- The right half of the back of a wall cabinet. It keeps the carcass square and hides the wall.
- Positions run from the cabinet's centre line (x, to the right) and its foot (z).
- Grooves 3.6 mm wide and 6 deep hold three edges. Their floors lie at x = 290, z = 11 and z = 669.
- The left half meets it on the centre line.
- A cabinet hanger passes through this plane in the upper outer corner, filling x = 266 to 284 and z = 623 to 663.
- A rail behind is fixed by 3.5 mm screws at x = 40 and 170, z = 153. A 4.8 mm safety screw passes to the wall at x = 205, z = 187.
- The mains cable, up to 9 across, comes through from a 16 mm void to an entry at x = 70, z = 646, 31 in front of this panel.
- A steel wall plate crosses that void from z = 595 to 639 and stands up to 7 off the wall.
- Steam. 10,000 a year.

Grooves 3.6 wide suit a 3 mm sheet with room for lacquer. I use MDF, routed to outline and coated. The half runs from 0.25 off the centre line to x = 289.5 and is 657 high. That leaves 0.5 at each groove's floor and 5.5 mm of hold.

The upper outer corner is cut away for the hanger, 2 mm clear of its inner face and its underside. The root of the cut has a 4 mm radius, which a router leaves anyway and which spares the sheet a sharp notch.

The cable needs space to turn, so its hole is 50 across, at x = 70 and z = 631. It lies a little below the entry, and the cable can sweep up through it instead of kinking at a tight edge. The wall plate covers the hole's lower 33 mm from behind. The cable must therefore leave the wall above the plate, where 17 mm stay open. From below the plate it would have to turn up within the 16 mm void, which leaves a 9 mm cable an inner radius of 7 at most: a kink.

The rail screws get 4 mm holes and the safety screw 5.5, which allows 0.7 mm of movement.

CAD program (CadQuery, mm):

```python
"""Right back, seen from the front. x runs from the cabinet's centre line, y from the sheet's lower edge, 11.5 above the cabinet's foot; the front face is z = 0."""

import cadquery as cq

WIDTH = 600
HEIGHT = 680
BOARD = 16
SETBACK = 1  # of the cross panels from the sides' fronts and ends
INNER = WIDTH / 2 - BOARD
FLOOR_Z = 153  # middle of the panel over the niche
BOTTOM_Z = SETBACK + BOARD / 2
TOP_Z = HEIGHT - BOTTOM_Z
CEILING = TOP_Z - BOARD / 2
SEAM = 0.5
BACK_T = 3
BACK_PLAY = 0.5
GROOVE_DEPTH = 6
BACK_Z = BOTTOM_Z + BOARD / 2 - GROOVE_DEPTH + BACK_PLAY
BACK_W, BACK_H = INNER + GROOVE_DEPTH - BACK_PLAY, HEIGHT - 2 * BACK_Z
MAINS_HOLE = 50
MAINS_HOLE_DROP = 32
RAIL_XS = (-170, -40, 40, 170)
RAIL_HOLE = 4
SAFETY_X, SAFETY_UP, SAFETY_HOLE = 205, 34, 5.5  # over the floor's middle
HANGER_W = 18
HANGER_H = 40
NOTCH_PLAY, NOTCH_R = 2, 4
BOX_X = 148
CLAMP_AT = (-78, -29)


def bore(body, holes):
    for _, d, depth, places in holes:
        body = body.pushPoints(places).hole(d, depth)
    return body


def back_outline(hand):
    """One half of the back, from the seam outward; the fourth corner is the root of the hanger's notch."""
    x, y = INNER - HANGER_W - NOTCH_PLAY, CEILING - HANGER_H - NOTCH_PLAY - BACK_Z
    return [(hand * u, v) for u, v in [(SEAM / 2, 0), (SEAM / 2, BACK_H), (x, BACK_H), (x, y), (BACK_W, y), (BACK_W, 0)]]


MAINS_AT = (BOX_X + CLAMP_AT[0], CEILING - MAINS_HOLE_DROP - BACK_Z)


def back_holes(hand):
    return [("rail screw holes", RAIL_HOLE, BACK_T, [(x, FLOOR_Z - BACK_Z) for x in RAIL_XS if x * hand > 0]),
            ("safety screw hole", SAFETY_HOLE, BACK_T, [(hand * SAFETY_X, FLOOR_Z + SAFETY_UP - BACK_Z)])]


hand = 1

back = (
    cq.Workplane("XY")
    .polyline(back_outline(hand))
    .close()
    .extrude(-BACK_T)
)
notch_root = (*back_outline(hand)[3], -BACK_T / 2)
back = back.edges("|Z").edges(cq.selectors.NearestToPointSelector(notch_root)).fillet(NOTCH_R)

# a fresh workplane on the back's face at z = 0
back = cq.Workplane("XY").newObject([back.val()])
if hand > 0:
    back = back.pushPoints([MAINS_AT]).hole(MAINS_HOLE, BACK_T)
back = bore(back, back_holes(hand))

result = back
```
